- Holds a cable harness above an equipment floor inside a robot's cabinet, so that leads can drop to units on both sides.
- Datum: floor level, on the harness's centre line. The harness runs along x, and y is across.
- The harness is about 100 mm wide and rests 140 mm above the floor. It must be tied down.
- The floor has two M5 threads, at x 16 and y -40 and -6 mm.
- Equipment leaves 54 mm to each side of the centre line.
- About 50 N of cable rests on each support; a fitter's hand may add 150 N.
- Vibration from driving; dry and up to about 50 °C.
- Four per robot, 80 a year.

A shelf, a web and a foot are all this needs, so it is one strip of 3 mm 5052 bent twice into a Z. The alloy bends without cracking at a radius of one thickness and needs no paint in a dry cabinet.

The strip is 104 mm wide, which carries the harness and leaves 2 mm to the equipment on each side. The foot runs 28 mm one way, over the two threads, with 5.5 mm holes. The shelf runs 36 mm the other way, so a screwdriver reaches the screws from above until the harness is laid.

With 200 N on the middle of the shelf, the lever to the web is about 20 mm: 4,000 N mm on 156 mm³ is 26 MPa. Two slots of 10 x 4 mm near the shelf's ends take the straps. All holes are lasered before bending.

CAD program (FreeCAD, mm):

```python
"""Harness bridge. The harness is strapped to its top."""

import math

import FreeCAD as App
import Part
from FreeCAD import Vector

CLEAR = {3: 3.4, 4: 4.5, 5: 5.5, 6: 6.6, 8: 9, 10: 11, 12: 13.5, 16: 17.5, 20: 22}
SHEET = 1.5
STAY = 3
BRIDGE = (104, 140)
Z = Vector(0, 0, 1)


def drill(d, depth, places):
    return [Part.makeCylinder(d / 2, depth, place - Z * depth) for place in places]


def outline(corners):
    """A polygon; a third number rounds that corner."""
    points = [Vector(c[0], c[1], 0) for c in corners]
    starts, ends, arcs = [], [], []
    for i, (u, v, *radius) in enumerate(corners):
        corner = points[i]
        start = end = corner
        if radius:
            r = radius[0]
            back = (points[i - 1] - corner).normalize()
            ahead = (points[(i + 1) % len(points)] - corner).normalize()
            half = back.getAngle(ahead) / 2
            start = corner + back * (r / math.tan(half))
            end = corner + ahead * (r / math.tan(half))
            middle = corner + (back + ahead).normalize() * (r / math.sin(half) - r)
            arcs.append(Part.Arc(start, middle, end).toShape())
        else:
            arcs.append(None)
        starts.append(start)
        ends.append(end)
    edges = []
    for i, arc in enumerate(arcs):
        edges.append(Part.LineSegment(ends[i - 1], starts[i]).toShape())
        if arc:
            edges.append(arc)
    return Part.Face(Part.Wire(edges))


def rounded_rectangle(length, width, radius):
    x, y = length / 2, width / 2
    return outline([(-x, -y, radius), (x, -y, radius), (x, y, radius), (-x, y, radius)])


def folded_section(corners, t):
    """A sheet bent at the corners of a line, with the metal on its left and an inner radius of one thickness."""
    points = [Vector(u, v, 0) for u, v in corners]
    lefts = [Z.cross((b - a).normalize()) for a, b in zip(points, points[1:])]
    near, far = [], []
    for point, before, after in zip(points, lefts[:1] + lefts, lefts + lefts[-1:]):
        across = point + (before + after) * (t / (1 + before.dot(after)))
        turn = before.cross(after).z
        radii = ((), ()) if abs(turn) < 1e-9 else ((2 * t,), (t,)) if turn > 0 else ((t,), (2 * t,))
        near.append((point.x, point.y, *radii[0]))
        far.append((across.x, across.y, *radii[1]))
    return outline(near + far[::-1])


def window(length, width, radius, place, depth=2 * SHEET):
    face = rounded_rectangle(length, width, radius)
    return face.translated(place - Z * depth).extrude(Z * depth)


def bridge_screws(z):
    return [Vector(16, y, z) for y in (-40, -6)]


section = folded_section([(-36, BRIDGE[1] - STAY), (0, BRIDGE[1] - STAY), (0, 0), (28, 0)], STAY)
section.Placement = App.Placement(Vector(0, BRIDGE[0] / 2, 0), App.Rotation(Vector(1, 0, 0), 90))
part = section.extrude(Vector(0, -BRIDGE[0], 0))

cuts = drill(CLEAR[5], STAY, bridge_screws(STAY))
for j in (-1, 1):
    cuts.append(window(10, 4, 1, Vector(-20, j * (BRIDGE[0] / 2 - 8), BRIDGE[1])))

result = part.cut(cuts)
Part.show(result)
```
